This is one of two upright walls of the delivery robot's cabinet frame. It carries the shelves and guides both doors. Positions are (mm behind the axle, height above the floor).

- M4 screws into the shelves at (−80, 50, 160; 250 and 574), the roof at (−115, 60, 160; 896) and the back plate at (213; 290, 480, 690, 850)
- Door rails at −128 and −30: M3 at heights 363 to 763, every 100; end buffers, M3, at 338 and 788
- Shaft bearings, 12.7 across, 3.2 deep behind the flange: (−80 and 18; 908)
- Belt idlers, M5: (−78.5 and 19.5; 318)
- End sensors, M3, 14 apart, 19 ahead of each rail, about 368 and 758; their leads pass inward at 914
- Door jamb, M3: (−155.5; 262, 567, 872)
- Side panel: M4 at (−146, 243), (−60 and 120, 236), (−120 and 100, 908); from inside at (213; 370, 620, 780)

It carries 100 N of payload and 40 N of door force. 6,000 a year, for either side.

Nearly everything here is a position, and the rails, bearings and idlers must agree with each other. One flat plate cut in one laser set-up does that best, so it is 4.76 mm 6061-T6 with no bends. The same plate serves on the other side, with its other face outward.

The thickness lets the plate hold its own threads: M3, M4 and M5 all get at least five turns, with no nuts behind the rails. It also holds the bearings' 3.2 mm depth. Their seats are reamed to 12.72 after cutting, because a laser edge is too rough for a bearing.

Holes that only pass a screw, into the shelves, roof, back plate and rear edge of the panel, are 4.5. The sensor leads get 14 mm holes, with room for a grommet.

Two windows of 120 × 230 and four of 40 × 190 take out about 1.1 kg. They stay clear of the rails' screw lines.

CAD program (CadQuery, mm):

```python
"""Side plate. Drawn flat: its y is the robot's height."""

import cadquery as cq

SIDES = (-1, 1)
CLEAR = {3: 3.4, 4: 4.5, 5: 5.5, 6: 6.6}  # ISO 273 medium clearance holes
PLATE = 4.76
WALL = 3
BACK_SCREW_X = 213
PANEL_SCREWS, TAB_SCREWS = [(BACK_SCREW_X, z) for z in (370, 620, 780)], [(-146, 243), (-60, 236), (120, 236), (-120, 908), (100, 908)]  # x, z
TRAVEL = 300
ARM_Z = {"lower": 413, "upper": 413 + TRAVEL}
BAY_Z = (272, 596)
BAY_H = 280
BAY_STRIP_T = 4
FRAME_FRONT = -161
FRAME_BACK = 220
FRAME_BOTTOM = 229
FRAME_TOP = 928
FLANGE_HOLE = 15
SHELF_Z = [z - WALL - BAY_STRIP_T for z in BAY_Z]
FLANGE_SCREW_X = (-80, 50, 160)
BACK_X, BACK_SCREW_Z = 188, (290, 480, 690, 850)
ROOF_Z = 881
ROOF_SCREW_X = (-115, 60, 160)
RAIL_X = {"lower": -128, "upper": -30}
RAIL_Z = ARM_Z["lower"] + TRAVEL / 2
RAIL_PITCH = 25
RAIL_HOLES, RAIL_SCREWS = range(-225, 226, RAIL_PITCH), range(-200, 201, 4 * RAIL_PITCH)
BELT_OFF = 48
SHAFT_X = {door: x + BELT_OFF for door, x in RAIL_X.items()}
SHAFT_Z = 908
IDLER_Z = 318
ECCENTRIC = 1.5
BEARING_SEAT = 12.72
SENSOR_OFF = -19
SENSOR_HOLES = (-7, 7)
MAGNET_Z = 45
SENSOR_Z = {s: round(RAIL_Z + s * (TRAVEL / 2 + MAGNET_Z)) for s in SIDES}  # left sensors mark the lower end of the travel, right ones the upper
WIRE_HOLE_D, WIRE_HOLE_Z = 14, 914
JAMB_X = -155.5
JAMB_SCREW_Z = (262, 567, 872)


def pierced(plate, t, *holes):
    """A flat plate on z = 0 with holes, given as (diameter, places)."""
    for d, spots in holes:
        plate = plate.cut(cq.Workplane("XY").pushPoints(spots).circle(d / 2).extrude(t))
    return plate


def windows(width, height, radius, spots):
    """Cutters for windows with rounded corners."""
    return cq.Workplane("XY").pushPoints(spots).rect(width, height).extrude(PLATE).edges("|Z").fillet(radius)


FRAME_SCREWS = ([(x, z - FLANGE_HOLE) for z in SHELF_Z for x in FLANGE_SCREW_X] + [(x, ROOF_Z + FLANGE_HOLE) for x in ROOF_SCREW_X]
                + [(BACK_SCREW_X, z) for z in BACK_SCREW_Z])
RAIL_SPOTS = [(x, RAIL_Z + z) for x in RAIL_X.values() for z in RAIL_SCREWS]
BUFFER_SPOTS = [(x, RAIL_Z + end * RAIL_HOLES[-1]) for x in RAIL_X.values() for end in SIDES]

plate = (
    cq.Workplane("XY")
    .polyline([(FRAME_FRONT, FRAME_BOTTOM + 7), (-105, FRAME_BOTTOM + 7), (-90, FRAME_BOTTOM), (FRAME_BACK, FRAME_BOTTOM),
               (FRAME_BACK, ROOF_Z), (BACK_X, FRAME_TOP), (FRAME_FRONT, FRAME_TOP)])
    .close()
    .extrude(PLATE)
    .edges("|Z")
    .fillet(4)
    .cut(windows(120, 230, 20, [(115, z + BAY_H / 2 - 5) for z in BAY_Z]))
    .cut(windows(40, 190, 15, [(x - 4, z) for x in SHAFT_X.values() for z in (450, 730)]))
)
sensors = [(x + SENSOR_OFF, z + v) for x in RAIL_X.values() for z in SENSOR_Z.values() for v in SENSOR_HOLES]

result = pierced(plate, PLATE, (CLEAR[4], FRAME_SCREWS + PANEL_SCREWS), (3, RAIL_SPOTS + BUFFER_SPOTS + sensors + [(JAMB_X, z) for z in JAMB_SCREW_Z]), (4, TAB_SCREWS),
                 (5, [(x + ECCENTRIC, IDLER_Z) for x in SHAFT_X.values()]), (BEARING_SEAT, [(x, SHAFT_Z) for x in SHAFT_X.values()]),
                 (WIRE_HOLE_D, [(x + SENSOR_OFF, WIRE_HOLE_Z) for x in RAIL_X.values()]))
```
